This is the lower body of a gravity drip oiler. It carries the whole oiler on the engine and shows the falling drops. Heights are from its top face.

- Lower end: 1/4-18 NPT male, tightened with a spanner.
- Top: takes a base with a 24 mm shoulder on the top face and an M21×1 spigot reaching 6.1 mm down.
- Under the spigot: a glass tube 19.05 mm across and 15.9 mm long, between two gaskets 19.05 × 12.7 mm, each 1.6 mm thick when squeezed.
- Drops leave a nozzle on the axis, 9.2 mm down, and must be countable from two opposite sides.
- At the lower end, a 6 mm check ball rests on a pressed-in ring 8.03 mm across and 4.2 mm high, with a 4 mm bore. A slot across the ring's top, 2 mm wide and 1.5 mm deep, lets oil past the resting ball. The ring ends flush.
- The ball must lift 1 to 3 mm and shut against 1 bar pulses from below.
- 1,500 a year.

Everything here is round except the spanner flats and windows, so the housing is turned from free-cutting brass rod, then milled and polished.

The glass and gaskets need 6.1 + 1.6 + 15.9 + 1.6 = 25.2 mm from the top face to their seat. A 19.7 mm pocket centres the glass with 0.3 mm of room all round. Above it the chamber bellies out to 22.6 mm inside a 28 mm bulb.

A 14 mm cutter passed across each side bites 7 mm deep. It opens a window about 18 by 12 mm inside and leaves two posts 14 mm wide and 2.7 mm thick.

Below the glass a funnel leads to a 4.5 mm drain, whose lower edge is the ball's seat. It is placed to give 2 mm of travel. The ball's chamber is 6.8 mm, so oil passes round it. The ring's bore is 8 H7 and ends at a shoulder. A 24 mm hexagon takes the spanner, and a relief ends the pipe thread.

The model, in FreeCAD:

```python
"""Sight housing, upright, with z = 0 at its lower end; the top face is at z = 42.5."""

from math import copysign, cos, pi, radians, sin, sqrt, tan
import FreeCAD as App
import Part
from FreeCAD import Vector

POINT = tan(radians(31))  # rise of a 118 degree drill point for each mm of radius
NPT_TIP_D = 13.26
NPT_TAPER = 1 / 16
NPT_L = 10.3
NPT_LEAD_IN = 1.2
SHANK_L, SHANK_RELIEF_D = 12.5, 11.4
HEX_AF, HEX_CORNER_D, HEX_TOP, HEX_BEVEL = 24, 28, 17.5, 0.6
NECK_D, NECK_Z, NECK_R = 22.4, 20.6, 2.2
BULB_D, BULB_Z, BULB_UPPER_R = 28, 29, 32
MOUTH_D, MOUTH_Z, HOUSING_H, MOUTH_BEVEL = 24, 40.2, 42.5, 0.5
WINDOW_R = 7
SPIGOT_D = 21
POCKET_D, POCKET_Z, POCKET_H = 19.7, 17.3, 4.7  # seat of the sight glass
CHAMBER_D, CHAMBER_TOP, CHAMBER_R = 22.6, 35.4, 18  # barrel round the sight glass
DRAIN_D, FUNNEL_D = 4.5, 12
BALL_D, BALL_BORE, BALL_TRAVEL = 6, 6.8, 2
RETAINER_D = 8
RETAINER_H = 4.2
RETAINER_BORE = 4
BALL_Z = RETAINER_H + sqrt(BALL_D**2 - RETAINER_BORE**2) / 2
BALL_SEAT_Z = BALL_Z + BALL_TRAVEL + sqrt(BALL_D**2 - DRAIN_D**2) / 2
BALL_BORE_L = BALL_SEAT_Z - (BALL_BORE - DRAIN_D) / 2 * POINT


def npt_r(z):
    return (NPT_TIP_D + z * NPT_TAPER) / 2


def revolved(profile):
    """Turn a closed profile of (r, z) points, listed from the top down, about Z.

    A third number makes the edge to that point an arc of that radius,
    bulging outwards if positive and inwards if negative.
    """
    edges = []
    start = Vector(profile[-1][0], 0, profile[-1][1])
    for r, z, *arc in profile:
        end = Vector(r, 0, z)
        if arc:
            radius = arc[0]
            chord = end - start
            sagitta = abs(radius) - sqrt(radius**2 - chord.Length**2 / 4)
            outwards = Vector(-chord.z, 0, chord.x).normalize()
            middle = (start + end) * 0.5 + outwards * copysign(sagitta, radius)
            edges.append(Part.Arc(start, middle, end).toShape())
        else:
            edges.append(Part.LineSegment(start, end).toShape())
        start = end
    face = Part.Face(Part.Wire(edges))
    return face.revolve(Vector(0, 0, 0), Vector(0, 0, 1), 360)


housing = revolved([
    (0, HOUSING_H),
    (MOUTH_D / 2 - MOUTH_BEVEL, HOUSING_H),
    (MOUTH_D / 2, HOUSING_H - MOUTH_BEVEL),
    (MOUTH_D / 2, MOUTH_Z),
    (BULB_D / 2, BULB_Z, BULB_UPPER_R),
    (NECK_D / 2, NECK_Z, BULB_D / 2),
    (HEX_AF / 2, HEX_TOP, -NECK_R),
    (HEX_CORNER_D / 2, HEX_TOP - HEX_BEVEL),
    (HEX_CORNER_D / 2, SHANK_L + HEX_BEVEL),
    (HEX_AF / 2, SHANK_L),
    (SHANK_RELIEF_D / 2, SHANK_L),
    (SHANK_RELIEF_D / 2, NPT_L),
    (npt_r(NPT_L), NPT_L),
    (npt_r(NPT_LEAD_IN), NPT_LEAD_IN),
    (npt_r(0) - NPT_LEAD_IN, 0),
    (0, 0),
])

# sight chamber, funnel, drain and ball chamber
bore = revolved([
    (0, HOUSING_H),
    (SPIGOT_D / 2, HOUSING_H),
    (SPIGOT_D / 2, CHAMBER_TOP),
    (CHAMBER_D / 2, BULB_Z, BULB_UPPER_R),
    (POCKET_D / 2, POCKET_Z + POCKET_H, CHAMBER_R),
    (POCKET_D / 2, POCKET_Z),
    (FUNNEL_D / 2, POCKET_Z),
    (DRAIN_D / 2, POCKET_Z - (FUNNEL_D - DRAIN_D) / 2 * POINT),
    (DRAIN_D / 2, BALL_SEAT_Z),
    (BALL_BORE / 2, BALL_BORE_L),
    (BALL_BORE / 2, RETAINER_H),
    (RETAINER_D / 2, RETAINER_H),
    (RETAINER_D / 2, 0),
    (0, 0),
])

hex_r = HEX_AF / cos(radians(30)) / 2
corners = [
    Vector(hex_r * cos(i * pi / 3), hex_r * sin(i * pi / 3), SHANK_L) for i in range(6)
]
hexagon = Part.Face(Part.makePolygon(corners + corners[:1]))
hex_flats = Part.makeCylinder(
    HEX_CORNER_D, HEX_TOP - SHANK_L, Vector(0, 0, SHANK_L)
).cut(hexagon.extrude(Vector(0, 0, HEX_TOP - SHANK_L)))

# two windows
windows = [
    Part.makeCylinder(WINDOW_R, 2 * BULB_D, Vector(-BULB_D, y, BULB_Z), Vector(1, 0, 0))
    for y in (-BULB_D / 2, BULB_D / 2)
]

result = housing.cut(bore).cut(hex_flats).cut(windows)
Part.show(result)
```
